A toy puppy shuffles forward on a small wheel in each paw. The wheel rolls forward, and a pawl stops it from rolling back. Four per toy make 400,000 a year.

- The paw closes round it from both sides. It has a round slot, 17.2 mm across and 5.8 mm wide, and two blind bores of 2.6 mm in line. The bearing faces stand 5.4 mm apart, the bores' floors 10.8 mm.
- The pawl is 4 mm wide with a tip 0.25 mm thick. It pivots 8.7 mm behind and 6.5 mm above the axle and falls by its own weight until its tip is 7.4 mm from the axle's centre.
- Backward slip before it locks: under 2 mm at the rim.
- Load: 50 N when a child leans on the toy and one wheel takes it all.
- It must grip tables and hard floors, dry, and run without oil.

Wheel and axle can be one moulding, since the paw closes round them. Acetal turns in plain plastic bores without oil.

The rim is 16 mm across and 5 mm wide, which leaves 0.6 mm round it in the slot. The pawl's tip reaches a radius of 7.4 mm, so that is where the tooth roots lie, under teeth 0.6 mm high. With 28 teeth the pitch is π × 16/28 = 1.8 mm, within the slip allowed. The teeth run straight across the tread, but they find nothing to bite on a table or a hard floor. Only friction holds there, and dry acetal gives about 0.2 of the load. On the level that is enough: the wheels that roll drag with about 0.3 × 1.2/8 = 0.045 of their load, so with half the weight on the locked wheels, 0.10 of the toy's weight holds against 0.02. Up a slope of more than about 4° the paws slip.

The axle is 2.4 mm thick and 10 mm long. Under 50 N each end carries 25 N about 1.35 mm from the hub: 25 × 1.35/1.36 = 25 MPa, well under acetal's strength.

A solid disc 5 mm thick would cool slowly and sink. I leave a 1.1 mm web with six 1 mm spokes between the hub and a rim 1 mm thick under its teeth.

CAD program (CadQuery, mm):

```python
"""Wheel."""

import math
import cadquery as cq

RIB = 1.1
WHEEL_D, WHEEL_WIDTH, WHEEL_TEETH, WHEEL_TOOTH, WHEEL_SPOKES = 16, 5, 28, 0.6, 6
WHEEL_FLANK = (0.18, 0.36)  # root and tip of a tooth's flank, in parts of the pitch
AXLE_D, AXLE_LENGTH = 2.4, 10


def sin(degrees):
    return math.sin(math.radians(degrees))


def cos(degrees):
    return math.cos(math.radians(degrees))


tip, root, pitch = WHEEL_D / 2, WHEEL_D / 2 - WHEEL_TOOTH, 360 / WHEEL_TEETH
foot, crest = WHEEL_FLANK
tread = [(r * cos(pitch * (k + part)), r * sin(pitch * (k + part)))
         for k in range(WHEEL_TEETH) for r, part in ((root, foot), (tip, crest), (tip, 1 - crest), (root, 1 - foot))]

spokes = (
    cq.Workplane("XY", origin=(0, 0, RIB / 2))
    .polarArray(tip / 2, 90, 360, WHEEL_SPOKES)
    .box(tip, 1, WHEEL_WIDTH, centered=(True, True, False))
)
pockets = (
    cq.Workplane("XY", origin=(0, 0, RIB / 2))
    .circle(root - 1)
    .circle(AXLE_D / 2 + 0.7)
    .extrude(WHEEL_WIDTH)
    .cut(spokes)
)
axle = cq.Workplane("XY").circle(AXLE_D / 2).extrude(AXLE_LENGTH / 2, both=True)

wheel = (
    cq.Workplane("XY")
    .polyline(tread)
    .close()
    .extrude(WHEEL_WIDTH / 2, both=True)
    .cut(pockets)
    .cut(pockets.mirror("XY"))
    .union(axle)
)

result = wheel
```
